Stacked to fill 51 mm, these sheets form the iron of a servo motor's stator, with twelve coils round a rotor of ten poles. Measured from the shaft's axis, the rotor is 29.2 mm across and the aluminium frame's bore is 56 H6; nothing but the fit in that bore may hold the stack, against 3.82 N·m, with the frame at up to about 100 °C. Each coil has 88 turns of 0.4 mm wire over 0.25 mm slot paper. The motor runs at up to 5,000 rpm, which is 417 Hz in the iron, and the stack must be clocked on its winding fixtures. At 5,000 motors a year, hundreds of thousands of sheets are needed.

Eddy loss grows with the square of the sheet's thickness. At 417 Hz, 0.5 mm sheet would lose twice as much as 0.35 mm, so the thin grade M270-35A is taken. At this number a progressive die pierces slots, notch and bore and then blanks the ring. The strip comes with a bonding varnish, which also insulates the sheets from each other.

The bore is 30 mm, for an air gap of 0.4 mm. The teeth are 4.2 mm wide, and the yoke is 2.4 mm at its thinnest, behind the middle of each slot. Slot mouths of 2 mm let the wire in.

The rim is 56.1 mm, ground on a whole bonded pack, because a punched edge is too rough a size for this fit. Hot, the frame outgrows the steel by 11 × 10⁻⁶ × 56 × 80 = 0.05 mm, and the rest still grips. A 2 mm notch in the rim clocks the pack.

The model, in build123d:

```python
"""Stator lamination."""

from math import cos, radians, tan
from build123d import *

SHRINK_FIT = 0.1  # the stator's rim is ground to js6 and the frame bored to H6, so that the frame still grips when it is hot
STATOR_D = 56
STATOR_SHEET_T, STATOR_NOTCH_D, STATOR_NOTCH_ANGLE = 0.35, 2, 90  # the notch clocks the pack on its fixtures
SLOTS, STATOR_BORE, TOOTH_W, SHOE_BACK, YOKE_FACE, SLOT_MOUTH = 12, 30, 4.2, 16, 24.8, 2
SLOT_PITCH = 360 / SLOTS


def beside_slot_middle(x, gap):
    """A point of the slot that follows the tooth on +x, gap short of the slot's middle line."""
    return x, x * tan(radians(SLOT_PITCH / 2)) - gap


def across_slot(corners):
    """The same corners on the next tooth's side of the slot, in the opposite order."""
    return [tuple(Vector(x, -y).rotate(Axis.Z, SLOT_PITCH))[:2] for x, y in corners[::-1]]


def slot_corners():
    """The slot that follows the tooth on +x: from that tooth's tip round to the next one's."""
    mouth = SLOT_MOUTH / 2 / cos(radians(SLOT_PITCH / 2))
    side = [beside_slot_middle(STATOR_BORE / 2 - 2, mouth), beside_slot_middle(SHOE_BACK, mouth), (SHOE_BACK, TOOTH_W / 2), (YOKE_FACE, TOOTH_W / 2)]
    return [*side, beside_slot_middle(YOKE_FACE, 0), *across_slot(side)]


with BuildPart() as lamination:
    with BuildSketch():
        Circle((STATOR_D + SHRINK_FIT) / 2)
        Circle(STATOR_BORE / 2, mode=Mode.SUBTRACT)
        with PolarLocations(0, SLOTS):
            Polygon(*slot_corners(), align=None, mode=Mode.SUBTRACT)
        with PolarLocations(STATOR_D / 2, 1, STATOR_NOTCH_ANGLE):
            Circle(STATOR_NOTCH_D / 2, mode=Mode.SUBTRACT)
    extrude(amount=STATOR_SHEET_T)

result = lamination.part
```
